We need the left half of a survey drone's fuselage skin, 150 a year. Sizes in mm: x left from the centre plane, y aft, z up from the floor.

- Runs from y 6 to 1,221; meets the right half at x 0.
- Half width/belly/crown: 65/190/319 at y 100, 130/168/398 at 450, 117/186/392 at 760, 58/236/353 at 1,220.
- Hatches above these (y, z) lines: (52, 345) (130, 264) (483, 340) (522, 431), and (842, 420) (850, 352) (1,108, 326) (1,134, 400).
- Belly panels: y 377–441 up to z 192, y 622–810 up to z 216.
- Glued frames, 3 thick, cross the inside from y 374, 442, 612, 818 and 1,150; water passes the one at 442 only above z 180, and the one at 1,150 only above z 242.
- Wing tube 28 across at (752, 315); cables 30 × 16 at (795, 314).
- Latch keeper 34 high at z 301, 22 long from the rear edge.
- Antenna jack 6.35 at (680, 259); 4 mm screw shoulders at x 7, y 829 and 1,137.

The tail bends the rear edge with 40 N m, shared with the right half. Rain must not collect inside.

The skin is over a metre long and doubly curved, and 150 a year won't pay for an injection mould. I form it from polycarbonate sheet in a hollow mould, which gives a true outer face. The half opens toward the centre plane, so it draws out without an undercut.

The wall is 1.2 mm. At the rear edge, the keepers' openings take 37 mm out of each side of a ring of about 58 mm radius. That tells most when the tail bends sideways: the second moment falls from π × 58³ × 1.2 = 736,000 to 736,000 − 2 × 37 × 1.2 × 58² = 437,000 mm⁴. Then 40 N m gives 40,000 × 58 / 437,000 = 5.3 MPa, still far below the material's strength. Knocks and handling matter more, and polycarbonate is tough.

All openings are routed after forming. Their inner corners are rounded, 16 mm at the hatch sills and 10.5 mm at the belly, since sharp corners would start cracks. The tube has 0.4 mm of room all round. Four 3.4 mm drains lie near the belly's centre, at y 330, 452, 828 and 1,160. Those at y 330 and 828 alone would miss the battery bay: the frame at y 442 dams it, and rain would stand about 11 mm deep there before it ran over at z 180. So a third lies just behind that frame, at x 14, y 452, clear of the tape behind the seam. The fourth is at x 6, y 1,160: without it, rain that seeps in at the tail joint would stand about 14 mm deep behind the frame at y 1,150. The edge stops 0.075 mm short of the centre plane, which leaves half a glue line.

The model, in CadQuery:

```python
"""Left shell."""

import math
import cadquery as cq

WALL = 1.2  # fuselage, hatches, tail cone and booms
BOND = 0.15  # glue line
BUTT = BOND / 2  # a skin stops so far short of a butt joint
FUSELAGE = ((6, 9, 223, 241, 232, 2, 2), (40, 34, 208, 279, 231, 2, 2.2), (100, 65, 190, 319, 229, 2.1, 2.3),
            (200, 100, 172, 358, 230, 2.2, 2.4), (320, 123, 166, 385, 235, 2.3, 2.5), (450, 130, 168, 398, 243, 2.3, 2.5),
            (600, 127, 176, 399, 251, 2.3, 2.5), (760, 117, 186, 392, 261, 2.3, 2.5), (920, 99, 199, 381, 273, 2.3, 2.5),
            (1070, 77, 216, 367, 286, 2.2, 2.3), (1220, 58, 236, 353, 295, 2.1, 2.1), (1400, 44, 254, 342, 298, 2, 2),
            (1600, 37, 264, 338, 301, 2, 2), (1765, 34, 268, 336, 302, 2, 2))
NOSE_Y = 6
SPLIT_Y = 1222
JOINT_GAP = 1
FORE_END = SPLIT_Y + 0.2 - JOINT_GAP
CABIN_HATCH = ((52, 345), (130, 264), (483, 340), (522, 431))  # side view: front edge, sill, rear edge
DECK_HATCH = ((842, 420), (850, 352), (1108, 326), (1134, 400))
HATCH_CORNER = 16
BUTTON_X = 7
BUTTON_Y = (829, 1137)
SHOULDER = (4, 5)
PORT_Y, PORT_LENGTH, PORT_Z, PORT_CORNER = 716, 188, 216, 10.5  # the belly pan, which comes off with the payload on it
ANTENNA_AT = (680, 259)
DRAIN_AT = {"nose": (6, 330), "battery": (14, 452), "deck": (6, 828), "tail joint": (6, 1160)}  # x, y: at the lowest place between frames; the battery bay's clears the seam's tape
WING_TRAIL = 925
INCIDENCE = 1.5
WING_Z = 304
WING_AT = (cq.Location((0, WING_TRAIL, WING_Z)) * cq.Location((0, 0, 0), (1, 0, 0), -INCIDENCE)
           * cq.Location((0, -WING_TRAIL, 0)))
SLEEVE_D = 28
JOINER_AT = (752, 6.5)
ROOT_PLUG = (795, 7)
TAIL_LATCH_Z = 301
LEG_Y = 409
LEG_SLOT = 64
LEG_SLOT_Z = 192
KEEPER_LENGTH = 23
LATCH_WIDTH = 34


def around(middle, size):
    return middle - size / 2, middle + size / 2


def spot(place, x=0, y=0, z=0):
    return (place * cq.Location((x, y, z))).toTuple()[0]


def distances(points):
    """How far along a line of points each one lies."""
    run = [0]
    for a, b in zip(points, points[1:]):
        run.append(run[-1] + math.dist(a, b))
    return run


def fair(rows):
    """Natural cubic splines through a table of lines: the knots, and the row at any place between them."""
    knots = distances([r[:2] for r in rows])
    steps, count, bends = [b - a for a, b in zip(knots, knots[1:])], len(rows), []
    for column in zip(*rows):
        lead, rest, m = [0] * count, [0] * count, [0] * count
        for i in range(1, count - 1):
            pivot = 2 * (steps[i - 1] + steps[i]) - steps[i - 1] * lead[i - 1]
            kink = (column[i + 1] - column[i]) / steps[i] - (column[i] - column[i - 1]) / steps[i - 1]
            lead[i], rest[i] = steps[i] / pivot, (6 * kink - steps[i - 1] * rest[i - 1]) / pivot
        for i in range(count - 2, 0, -1):
            m[i] = rest[i] - lead[i] * m[i + 1]
        bends.append(m)

    def row(s):
        i = min(max(sum(k <= s for k in knots) - 1, 0), count - 2)
        b = (s - knots[i]) / steps[i]
        a = 1 - b
        return [a * p + b * q + ((a ** 3 - a) * m[i] + (b ** 3 - b) * m[i + 1]) * steps[i] ** 2 / 6 for p, q, m in zip(rows[i], rows[i + 1], bends)]
    return knots, row


KNOTS, fuselage_row = fair(FUSELAGE)


def solve(rising, target, low, high):
    for _ in range(26):
        middle = (low + high) / 2
        low, high = (middle, high) if rising(middle) < target else (low, middle)
    return (low + high) / 2


def station(y):
    return solve(lambda s: fuselage_row(s)[0], y, -8, KNOTS[-1] + 8)


def surface(s, t):
    y, half, belly, crown, widest, above, below = fuselage_row(s)
    c, u = math.cos(t), math.sin(t)
    n, high = (above, crown - widest) if u > 0 else (below, widest - belly)
    r = (abs(c) ** n + abs(u) ** n) ** (-1 / n)
    return half * r * c, y, widest + high * r * u


def skin_point(y, t, inset=0):
    """The point at y that lies inset under the skin, at angle t above the widest line; and the outward normal."""
    s = station(y)
    for _ in range(4 if inset else 1):
        p = surface(s, t)
        a = [(q - o) / 0.01 for q, o in zip(surface(s + 0.01, t), p)]
        b = [q - o for q, o in zip(surface(s, t + 0.001), surface(s, t - 0.001))]
        n = (a[1] * b[2] - a[2] * b[1], a[2] * b[0] - a[0] * b[2], a[0] * b[1] - a[1] * b[0])
        n = [v / math.hypot(*n) for v in n]
        s += (y - p[1] + inset * n[1]) / a[1]
    return (p[0] - inset * n[0], y, p[2] - inset * n[2]), n


def side_at(y, z):
    return skin_point(y, solve(lambda t: skin_point(y, t)[0][2], z, -math.pi / 2, math.pi / 2))


def top_at(x, y, side=1):
    """As side_at, over x on the crown (side 1) or under it on the belly (side -1)."""
    return skin_point(y, side * solve(lambda t: -skin_point(y, side * t)[0][0], -x, 0, math.pi / 2))


def on_skin(point):
    at, normal = point
    return cq.Plane(origin=tuple(at), normal=tuple(normal))


def ring_points(y, inset):
    """Forty points at even steps round the section, from its right-hand side."""
    turns = [math.pi * (k / 120 - 0.5) for k in range(121)]
    place = station(y)
    run = distances([surface(place, t) for t in turns])
    half = []
    for k in range(21):
        s = run[-1] * k / 20
        i = min(sum(r <= s for r in run), 120) - 1
        t = turns[i] + math.pi / 120 * (s - run[i]) / (run[i + 1] - run[i])
        half.append(skin_point(y, t, inset)[0])
    points = half + [(-x, y, z) for x, _, z in half[-2:0:-1]]
    return points[30:] + points[:30]


def ring(points):
    spline = cq.Edge.makeSpline([cq.Vector(*p) for p in points], periodic=True, parameters=list(range(len(points) + 1)))
    return cq.Wire.assembleEdges([spline])


def hull(y0, y1, inset=0):
    """The solid inside the skin, less inset, from y0 to y1."""
    first, last = station(y0), station(y1)
    marks = [first, *(k for k in KNOTS if first + 9 < k < last - 9), last]
    parts = [max(3, math.ceil((b - a) / 60)) for a, b in zip(marks, marks[1:])]
    places = [fuselage_row(a + (b - a) * k / n)[0] for a, b, n in zip(marks, marks[1:], parts) for k in range(n)]
    return cq.Solid.makeLoft([ring(ring_points(y, inset)) for y in (y0, *places[1:], y1)])


LEFT = cq.Workplane("XY").box(400 - BUTT, 2900, 900, centered=False).translate((BUTT, -900, -200))


def window(y, z, r):
    """A rounded rectangle between limits in the side view, carried out through the left side."""
    return (
        cq.Workplane("YZ", origin=(0, sum(y) / 2, sum(z) / 2))
        .rect(y[1] - y[0], z[1] - z[0])
        .extrude(400)
        .edges("|X")
        .fillet(r)
    )


def hatch_view(outline):
    return (
        cq.Workplane("YZ")
        .polyline([*outline, (outline[0][0], 450)])
        .close()
        .extrude(400)
        .edges("|X")
        .filter(lambda e: (round(e.Center().y), round(e.Center().z)) in outline[1:3])
        .fillet(HATCH_CORNER)
    )


def fuselage_openings():
    """What is routed out of a fuselage shell, in the side view."""
    joiner, plug = spot(WING_AT, 0, *JOINER_AT), spot(WING_AT, 0, *ROOT_PLUG)
    return [
        hatch_view(CABIN_HATCH),
        hatch_view(DECK_HATCH),
        cq.Workplane("YZ", origin=(0, joiner[1], joiner[2])).circle(SLEEVE_D / 2 + 0.4).extrude(400),
        window(around(plug[1], 32), around(plug[2], 18), 5),
        window(around(LEG_Y, LEG_SLOT), (130, LEG_SLOT_Z), PORT_CORNER),
        window(around(PORT_Y, PORT_LENGTH), (150, PORT_Z), PORT_CORNER),
        window((SPLIT_Y - KEEPER_LENGTH - 1.5, SPLIT_Y + 10), around(TAIL_LATCH_Z, LATCH_WIDTH + 3), 3.2),
    ]


def half_shell(y0, y1):
    """A left half shell, open at both ends."""
    past = 0.5
    return (
        cq.Workplane(obj=hull(y0, y1))
        .cut(cq.Workplane(obj=hull(y0 - past, y1 + past, WALL)))
        .intersect(LEFT)
    )


BUTTON_AT = [on_skin(top_at(BUTTON_X, y)) for y in BUTTON_Y]
ANTENNA_BASE = on_skin(side_at(*ANTENNA_AT))
DRAINS = {name: (on_skin(top_at(*at, side=-1)), 3.4) for name, at in DRAIN_AT.items()}
SHELL_HOLES = [*((at, SHOULDER[0] + 0.2) for at in BUTTON_AT), (ANTENNA_BASE, 6.5), *DRAINS.values()]

shell = half_shell(NOSE_Y + BUTT, FORE_END)
for opening in fuselage_openings():
    shell = shell.cut(opening)
for at, d in SHELL_HOLES:
    shell = shell.cut(cq.Workplane(at).workplane(offset=-4).circle(d / 2).extrude(7))

result = shell
```
